Behind the dark LCD glass of a pocket scale, light from two small LEDs must be spread evenly over the digits. Origin at the centre of the guide's underside; z toward the glass; mm.
- View to be lit: 45×18.5, centred on (0,−0.8). Its digits span y −8.1 to 5.3.
- LEDs: one at each end on the circuit board, within x 22.5 to 24 and y ±2, shining inward.
- Board: 1.6 thick, top at z −0.15 under a white film, with 1.5 mm holes at (±23.25,−4).
- Glass: underside z 2.05. A 0.15 mm frosted film lies on the guide, then foam pads, 1.5 wide and 1 thick, along both ends. They should be squeezed by 20 to 40%.
- Both films: a notch in each end, 1.5 deep and 9.8 long, centred on y 0.
- Room: x ±24.3, y ±10.2.
- Laid in by hand, and must stay put while the board is fitted.

Clear acrylic carries light well along a thin plate and moulds with fine detail. The plate is 48 x 19.8 mm. The digits stop 1.8 mm inside its edge at y −9.9, but the view reaches 0.15 mm past that edge, and this strip misses the need. The plate, and the films with it, must be 20.2 mm wide: it then covers the view and keeps 0.1 mm of room on each side. At 1.2 mm thick it leaves the pads 0.7 mm, a squeeze of 30%, where they lie on the frosted film, 5 mm at each corner. In the film's notches they have 0.85 mm above the plate and are squeezed by only 15%, and at the LEDs there is no plate under them. That misses the 20% asked for: each pad must be cut to two 5 mm pieces, which lie only on the film's corners.

Each end has a notch, 4 mm long and 1.5 deep, so the LED shines straight into the edge.

On the underside, 43 V-shaped grooves with 45° flanks run across the plate, 1 mm apart, and turn the light up toward the glass. The light is weakest halfway between the LEDs, so the grooves grow from 0.05 mm deep at the ends to 0.1 mm in the middle.

Two tapered pegs, 1.3 mm thick and 1.4 long, drop into the board's holes beside the notches. They end inside the board's thickness, and they hold the guide without glue, which would spoil the reflection at its faces. The gate is on a long edge, away from the LEDs.

The model, in CadQuery:

```python
"""Light guide."""

import cadquery as cq

DRAFT = 1
GLASS_W = 48
GUIDE_L = 19.8
GUIDE_T = 1.2
NOTCH_W = 1.5
NOTCH_L = 4
PRISMS, PRISM_PITCH, PRISM_END, PRISM_MID = 43, 1, 0.05, 0.1  # grooves that turn the light upward, deeper toward the middle
GUIDE_PEG_D, GUIDE_PEG_L, GUIDE_PEGS = 1.3, 1.4, [(s * (GLASS_W - NOTCH_W) / 2, -4) for s in (-1, 1)]
FILM_R = 0.5


def pins(d, z0, z1, places, draft=DRAFT):
    """Round pins of diameter d at z0, narrowing toward z1."""
    return (
        cq.Workplane("XY", origin=(0, 0, z0))
        .pushPoints(places)
        .circle(d / 2)
        .extrude(z1 - z0, taper=draft)
    )


def notched(length, thickness):
    """The backlight, with a notch of that length in each end."""
    notches = (
        cq.Workplane("XY")
        .rarray(GLASS_W, 1, 2, 1)
        .rect(2 * NOTCH_W, length)
        .extrude(thickness)
        .edges("|Z")
        .fillet(FILM_R)
    )
    return (
        cq.Workplane("XY")
        .rect(GLASS_W, GUIDE_L)
        .extrude(thickness)
        .edges("|Z")
        .fillet(FILM_R)
        .cut(notches)
    )


guide = notched(NOTCH_L, GUIDE_T)  # an LED shines into each notch

half = PRISMS // 2
grooves = cq.Workplane("XZ")
for i in range(-half, half + 1):
    radius = PRISM_MID - (PRISM_MID - PRISM_END) * abs(i) / half
    grooves = grooves.moveTo(i * PRISM_PITCH, 0).polygon(4, 2 * radius)
guide = guide.cut(grooves.extrude(GUIDE_L, both=True))

guide = guide.union(pins(GUIDE_PEG_D, 0, -GUIDE_PEG_L, GUIDE_PEGS, 3 * DRAFT))

result = guide
```
